Inside the gearbox of a tap changer, a small gear train turns a dial by 4° for each switching step. This part carries the lower ends of its two arbors. Datum: the output shaft's axis, and the seats in the case at z = 0.

- Seats: at x −66.8, y ±56, each with an M5 thread 12 mm deep.
- Arbors: steel pins of 6 x 55 mm, ISO 2338, upright at x −60 and x −126. They turn with their gears, by 40° and 4° a step. Their upper ends run in blind holes in the lid, which end at z 59.5 before the lid's 1 mm rubber gasket is squeezed.
- Room: 130 mm between the case's side walls; the lowest gear over the plate starts at z 20. The output shaft rises at x 0 and is 12 mm thick there.
- Load: only the weight and friction of the dial's gears.
- Packed in grease.
- 300 a year.

Two arbors have to stand at fixed distances from the output shaft and from each other, or the gears will not mesh. One flat plate holds both. It is laser cut from 8 mm aluminium, and the arbors' holes are reamed in a jig. That fixes the arbors to each other, but not to the output shaft: the 5.5 mm screw holes let the plate shift by 0.25 mm, and the lid, which holds the arbors' upper ends, has the same holes for its own M5 screws. If both lie toward the shaft, this takes 2 × 0.25 × tan 20° = 0.18 mm of backlash, and the teeth have only 0.16 mm, so they could bind. So a gauge holds the near arbor's hole 60 mm from the shaft's axis while the plate's screws are tightened, before the shaft's own pinion goes on. The lid can then still shift, but the near gear sits only a third of the way up to it and moves by 0.08 mm, which takes 0.06 mm of backlash.

The holes are 6.05 mm, so the pins turn in the plate itself, which is enough for so light and slow a train. They are blind, 4.8 mm deep, and their floors carry the arbors at z 3.2. With 55 mm pins that leaves 59.5 − 55 − 3.2 = 1.3 mm of end play under the lid.

They need it. A stock pin of this length may be 0.75 mm too long, and the gasket may give by 0.3 mm. Holes only 3.8 mm deep would leave 0.3 mm of end play, so at worst an arbor would be 0.75 mm too long for its room and jam under the lid. With 4.8 mm the worst case keeps 59.5 − 0.3 − 55.75 − 3.2 = 0.25 mm. The gears are pressed on 1 mm higher up the arbors than the shallower holes would ask, to keep their places.

The plate is 126 mm wide across its two screws, which leaves 2 mm to each wall. From there it narrows to 24 mm at its end, 12 mm beyond the far arbor, where it carries little. Its near edge stops at x −48, well clear of the output shaft, and its top lies 12 mm under the lowest gear.

CAD program (CadQuery, mm):

```python
"""Indicator plate."""

import math
import cadquery as cq

M5_HOLE = 5.5  # a gauge sets the plate while its screws are tightened
WORM_MODULE = 3
WORM_STARTS = 2
WORM_TEETH = 33
WORM_ANGLE = 10.5
WORM_PITCH_D = WORM_MODULE * WORM_STARTS / math.sin(math.radians(WORM_ANGLE))
WHEEL_PITCH_D = WORM_MODULE * WORM_TEETH / math.cos(math.radians(WORM_ANGLE))
WORM_X = -(WORM_PITCH_D + WHEEL_PITCH_D) / 2
DIAL_PINION_TEETH = 12
LAY_TEETH = 108
DIAL_TEETH = 120
LAY_X = -(DIAL_PINION_TEETH + LAY_TEETH) / 2
DIAL_X = LAY_X - (DIAL_PINION_TEETH + DIAL_TEETH) / 2
DIAL_PLATE_T = 8
ARBOR_FOOT = 3.2  # so low that an arbor 0.75 too long still turns under the lid
ARBOR_HOLE = 6.05
BOTH = (1, -1)

DIAL_PLATE_SCREWS, ARBORS = [(WORM_X, 56 * way) for way in BOTH], [(LAY_X, 0), (DIAL_X, 0)]


def make_indicator_plate():
    return (
        cq.Workplane("XY")
        .polyline([(-48, -63), (-48, 63), (-82, 63), (DIAL_X - 12, 12), (DIAL_X - 12, -12), (-82, -63)])
        .close()
        .extrude(DIAL_PLATE_T)
        .edges("|Z")
        .fillet(6)
        .faces(">Z")
        .workplane(origin=(0, 0, DIAL_PLATE_T))
        .pushPoints(DIAL_PLATE_SCREWS)
        .hole(M5_HOLE)
        .pushPoints(ARBORS)
        .hole(ARBOR_HOLE, DIAL_PLATE_T - ARBOR_FOOT)
    )


result = make_indicator_plate()
```
